- Seals the battery hatch of an outdoor machine and keeps the battery pushed home. Opened several times a day with wet gloves and no tools.
- Datum: hatch centre.
- Hatch: 193 × 86.4 mm in a flat wall.
- Two M5 threaded standoffs at ±109 mm on the horizontal centre line stand 2.96 mm proud of the wall; the door seats on them.
- Foam seal: 234 × 102 mm outside, 4.76 mm thick before squeezing, carried by the door.
- A foam pad on the door presses the 4 kg battery; on a 15° slope the battery leans on it with 10 N.
- Room: a stop button begins 135 mm to one side, and the wall ends 60 mm below.
- Spray and sun. 300 a year.

With only two screws, 218 mm apart, the door itself has to keep the foam squeezed along its top and bottom edges. I use a flat plate of aluminium 5052-H32, 4.76 mm thick. Stiffness grows with the cube of thickness, so it is almost 16 times as stiff as 1.9 mm sheet, and it needs no folded edge.

The plate is 240 × 114 mm. It covers the seal by 3 mm at the ends and 6 mm above and below, and stays 15 mm from the stop button. The corners have a 10 mm radius, as people handle it all day.

Two 5.5 mm holes take M5 wing screws, which gloved fingers can turn. Spray could follow their threads through the standoffs into the machine, so a 1 mm nylon washer under each screw seals its hole. The standoffs stop the door at 2.96 mm, so the seal is squeezed by 38% however hard anyone tightens. Seal and pad are glued to the flat inner face. The door is laser-cut and powder-coated, with no other machining.

CAD program (OpenSCAD, mm):

```openscad
// Battery door.

$fn = 96;
eps = 0.01;

DOOR_T = 4.76;
DOOR_W = 240;
DOOR_H = 114;
DOOR_SCREWS = 218;
width = DOOR_W;
height = DOOR_H;
thick = DOOR_T;
hole = 5.5;
corner_r = 10;

module rounded_rectangle(w, h, r) {
    offset(r = r)
        square([w - 2 * r, h - 2 * r], center = true);
}

difference() {
    linear_extrude(height = thick)
        rounded_rectangle(width, height, corner_r);

    for (x = [-DOOR_SCREWS / 2, DOOR_SCREWS / 2])
        translate([x, 0, -eps])
            cylinder(d = hole, h = thick + 2 * eps);
}
```
